Air at up to 1.0 MPa drives this piston both ways in a 32.04 mm barrel, and 50,000 are made a year. Its front face is the datum: there it traps a ring magnet and bears on a spigot 17.8 mm across, while a 7.96 mm rod shank passes through and ends in a rivet head 10.5 mm across and 1.3 mm high. It carries a two-way seal of 32 x 24 x 3.25 mm, an 8 x 1.5 O-ring on the shank, and behind it a rubber bumper 24 mm across and 3 mm thick, with a 15 mm hole and a rim 25.2 x 0.8 mm, which must stand 1.5 mm proud, passes up to 2 kN and lands in a well 27.8 mm wide and 1.4 mm deep.

The seal groove, shank hole and O-ring recess must be concentric, so the piston is turned from 6061-T6 bar with all three in one chucking.

The crown is 31.6 mm across and 5.5 mm long: a 3.5 mm seal groove between two 1 mm lands. Behind it the diameter drops to a 27 mm hub, which can sink into the 27.8 mm well as the bumper gives; air also flows round it.

A recess 1.5 mm deep in the hub holds half the bumper's thickness, with an undercut that catches its rim. The rivet head lies on the same floor, inside the bumper's hole and below the hub's face.

In front, the O-ring sits in a 10.3 mm recess, squeezed by 22 per cent, and a cone leads it in. That leaves 3.1 mm of metal under the rivet head. The front face bears on about 134 mm² of the spigot, at up to 2,000 / 134 = 15 MPa when a bumper stops the piston.

CAD program (CadQuery, mm):

```python
"""Piston. Z = 0 is the face that traps the magnet."""

import cadquery as cq

CHAMFER = 0.3
SHANK_D = 8
PISTON_D = 31.6
PISTON_L = 7
BUMPER_D = 24
BUMPER_RECESS = 1.5
UNDERCUT_D = 25.4
UNDERCUT_W = 0.9
PISTON_LAND = 1
SEAL_ROOT_D = 24
SEAL_GROOVE_W = 3.5
CROWN_L = 2 * PISTON_LAND + SEAL_GROOVE_W
HUB_D = 27
GASKET_RECESS_D = 10.3
GASKET_RECESS = 2.4
GASKET_MOUTH = 11.2
GASKET_LEAD_L = 0.8


def ring_edges(part, rings):
    """The circular edges of part that match any (diameter, height) in rings."""
    return part.edges("%CIRCLE").filter(
        lambda e: any(abs(2 * e.radius() - d) < 1e-3 and abs(e.Center().z - z) < 1e-3 for d, z in rings)
    )


def outer_groove(d, root_d, z, width):
    """A square groove from the diameter d down to root_d."""
    return cq.Workplane("XY", origin=(0, 0, z)).circle(d / 2).circle(root_d / 2).extrude(width)


undercut = (
    cq.Workplane("XY", origin=(0, 0, PISTON_L - BUMPER_RECESS))
    .circle(UNDERCUT_D / 2)
    .extrude(UNDERCUT_W)
)

piston = (
    cq.Workplane("XY")
    .circle(PISTON_D / 2)
    .extrude(CROWN_L)
    .union(cq.Workplane("XY").circle(HUB_D / 2).extrude(PISTON_L))
    .cut(outer_groove(PISTON_D, SEAL_ROOT_D, PISTON_LAND, SEAL_GROOVE_W))
    .faces("<Z")
    .workplane(origin=(0, 0, 0))
    .cboreHole(SHANK_D, GASKET_RECESS_D, GASKET_RECESS)
    .cut(cq.Workplane(obj=cq.Solid.makeCone(GASKET_MOUTH / 2, GASKET_RECESS_D / 2, GASKET_LEAD_L)))
    .faces(">Z")
    .workplane(origin=(0, 0, 0))
    .circle(BUMPER_D / 2)
    .cutBlind(-BUMPER_RECESS)
    .cut(undercut)
)

broken = [(PISTON_D, 0), (PISTON_D, CROWN_L), (HUB_D, PISTON_L), (BUMPER_D, PISTON_L), (SHANK_D, GASKET_RECESS)]
result = ring_edges(piston, broken).chamfer(CHAMFER)
```
